A stepper motor drives a press roller by a chain inside a hollow arm. This part holds the motor on the arm's left face and closes the chain case behind it.
- Datum: roller axis, z = 0, up the arm's centre line.
- Motor: NEMA 23, 56.4 square, axis at z = 187.3. Pilot 38.1 across and 1.6 high, four holes 47.14 square for M4, flange 5 thick.
- Arm: 50 wide, rounded R25 at the top about the motor's axis. M4 threads on the centre line at z = 117.5 and 145. The chain's opening is 41 wide and ends at z = 207.8.
- A lid covers the arm below z = 104.
- The chain must be tightened by moving the motor along z, 1.5 either way.
- Chain pull: 1.5 N m peak / 15.3 mm = 98 N towards the roller.
- Lint in the air.
- We build 300 machines a year, with one each.

Motor and chain case need one flat plate between them. It is laser-cut from 6.35 mm 6061-T6; pilot bore, slots and threads are machined afterwards, and it is painted.

The 38.2 mm bore centres the motor on its pilot. Four M4 threads in the plate take screws from the motor's side. A 10 mm screw passes the 5 mm flange and still finds 5 mm of thread.

The plate sits on the arm by two slots, 4.5 × 8 mm, on the centre line. They let motor and plate slide together to tighten the chain, and the two screws then hold against its 98 N pull. The lower edge is at z = 105.5. The 1.5 mm gap to the lid gives the plate its travel towards the roller, though some lint can enter there.

Along the arm the plate is 50 mm wide. Towards the motor it widens to 57 mm, which backs the whole flange, and it ends at z = 215.8, so the chain's opening is shut at the top.

The part in CadQuery (millimetres):

```python
"""Upper motor plate."""

import cadquery as cq

QUARTER = 6.35
CHAIN_PITCH, TEETH = 6.35, 15
HEAD_LINKS = 74
HEAD_RUN = (HEAD_LINKS - TEETH) / 2 * CHAIN_PITCH
NEMA23 = [(a * 47.14 / 2, b * 47.14 / 2) for a in (-1, 1) for b in (-1, 1)]
CASE_R = 25
LID_TOP = 104
MOTOR_PLATE_SCREWS = (117.5, 145)
MOTOR_PLATE_W = 57
MOTOR_PLATE_FLARE = 38

half = MOTOR_PLATE_W / 2
side = [(CASE_R, LID_TOP + 1.5), (CASE_R, HEAD_RUN - MOTOR_PLATE_FLARE), (half, HEAD_RUN - half), (half, HEAD_RUN + half)]

result = (
    cq.Workplane("YZ")
    .polyline(side + [(-y, z) for y, z in side[::-1]])
    .close()
    .extrude(-QUARTER)
    .edges("|X")
    .edges(">Z")
    .fillet(4)
    .pushPoints([(0, HEAD_RUN)])
    .hole(38.2)  # NEMA 23 mount
    .pushPoints([(y, HEAD_RUN + z) for y, z in NEMA23])
    .hole(4)
    .pushPoints([(0, z) for z in MOTOR_PLATE_SCREWS])
    .slot2D(4.5 + 3.5, 4.5, 90)
    .cutBlind(-QUARTER)  # take-up of the head chain
)
```
